In the oil-filled gearbox of a small rail cart, this gear takes the drive from a hardened pinion with 17 teeth, module 1.25 and 20 degrees pressure angle, whose axis lies 55 mm away. It sits on a 17 mm shaft with a key 5 mm wide; measured from the shaft's shoulder, the key reaches from 3.5 to 15.5 mm, the pinion's teeth from 5 to 20 mm, and a spacer closes the seat at 19 mm, while on another axis, 73.5 mm away, screw heads sweep a 43 mm radius up to 3 mm past the shoulder. The brake loads it with up to 16.7 N m in either direction, it runs at 670 rpm, and the yearly need is 400.

The centre distance fixes the teeth: 2 × 55 / 1.25 − 17 = 71, which makes the gear 91.25 mm across. At that size it overlaps the path of the screw heads, so the teeth only start 6 mm from the shoulder, 3 mm clear of them. A slimmer hub, 32 mm across, fills the gap to the shoulder.

The teeth are 13 mm wide and the pinion stands out 1 mm on each side, so the full width stays in mesh. Braking puts 16.7 N m / 44.4 mm = 376 N on a tooth, about 54 MPa at its root.

Case-hardening steel gives flanks that last against the hard pinion. The blank is turned, the teeth are hobbed and the keyway is broached right through. The bore is ground after carburising, because hardening moves it.

The part in build123d (millimetres):

```python
"""Counter gear. The shaft's shoulder lies at z = 16, and the gear reaches from there to z = 35."""

import math
from collections import namedtuple
from build123d import *

Arc = namedtuple("Arc", "r z radius")  # in a turned profile: an arc that ends at r, z; a positive radius turns clockwise
LEAD = 0.5  # lead-in chamfer of seats and shaft ends
Spur = namedtuple("Spur", "module teeth start end")
COUNTER_GEAR = Spur(1.25, 71, 22, 35)
BACKLASH = 0.08
COUNTER_SEAT = 17
COUNTER_HUB = 16
COUNTER_KEY = (5, 12, 3)
KEY_ROOM = 0.3  # over a key's back


def polar(radius, angle, x=0):
    return x + radius * math.cos(math.radians(angle)), radius * math.sin(math.radians(angle))


def tip(gear):
    return gear.module * (gear.teeth / 2 + 1)


COUNTER_BLANK = [(COUNTER_SEAT / 2, COUNTER_GEAR.end, LEAD), (tip(COUNTER_GEAR), COUNTER_GEAR.end, LEAD), (tip(COUNTER_GEAR), COUNTER_GEAR.start, LEAD),
                 (16, COUNTER_GEAR.start), (16, COUNTER_HUB, LEAD), (COUNTER_SEAT / 2, COUNTER_HUB, LEAD)]


def corners(profile):
    """A profile with each chamfer written out as two points."""
    points = []
    for k, point in enumerate(profile):
        if isinstance(point, Arc) or len(point) == 2:
            points.append(point)
            continue
        here = Vector(point[:2])
        for other in (profile[k - 1], profile[(k + 1) % len(profile)]):
            cut = here + (Vector(other[:2]) - here).normalized() * point[2]
            points.append((cut.X, cut.Y))
    return points


def half_section(profile, rounded=(), radius=3):
    """The face that is revolved about z; the corners in rounded get a casting's fillet."""
    points = corners(profile)
    with BuildSketch(Plane.XZ) as section:
        with BuildLine():
            for start, end in zip(points, points[1:] + points[:1]):
                RadiusArc(start[:2], end[:2], end.radius) if isinstance(end, Arc) else Line(start[:2], end)
        make_face()
        if rounded:
            fillet([v for v in section.vertices() if any(math.dist((v.X, v.Y), p) < 0.01 for p in rounded)], radius)
    return section.sketch


def spur_flank(gear, play):
    """Radius and half angle of a 20 degree involute tooth, from root to tip; play thins it at the pitch circle."""
    pitch, pressure = gear.module * gear.teeth / 2, math.radians(20)
    base, root = pitch * math.cos(pressure), pitch - 1.25 * gear.module

    def half(r):
        slope = math.acos(min(base / r, 1))
        return math.degrees((math.pi * gear.module / 2 - play) / (2 * pitch) + math.tan(pressure) - pressure - math.tan(slope) + slope)

    form = max(base, root + 0.35 * gear.module)
    foot = half(form) + math.degrees(0.2 * gear.module / root)
    return [(root, foot), *[(r, half(r)) for r in (form, (form + tip(gear)) / 2, tip(gear) + 0.1)]]


def tooth_gaps(gear, play=BACKLASH):
    """What the hob takes away; a tooth stands on +x."""
    step = 360 / gear.teeth
    one, other = ([polar(r, at + way * a) for r, a in spur_flank(gear, play)] for at, way in ((0, 1), (step, -1)))
    with BuildSketch() as gap:
        with BuildLine():
            Polyline(one[1], one[0], other[0], other[1])
            ThreePointArc(one[1:])
            ThreePointArc(other[1:])
            Polyline(one[-1], polar(tip(gear) + gear.module, step / 2), other[-1])
        make_face()
    with BuildSketch(Plane.XY.offset(gear.start)) as gaps:
        with PolarLocations(0, gear.teeth):
            add(gap.sketch)
    return gaps.sketch


def keyway_top(key, shaft):
    return shaft / 2 - key[2] + key[0] + KEY_ROOM


with BuildPart() as gear:
    revolve(half_section(COUNTER_BLANK), Axis.Z)
    extrude(tooth_gaps(COUNTER_GEAR), COUNTER_GEAR.end - COUNTER_GEAR.start, mode=Mode.SUBTRACT)
    with Locations((0, 0, COUNTER_HUB)):
        Box(keyway_top(COUNTER_KEY, COUNTER_SEAT), COUNTER_KEY[0], COUNTER_GEAR.end - COUNTER_HUB, align=(Align.MIN, Align.CENTER, Align.MIN), mode=Mode.SUBTRACT)

result = gear.part
```
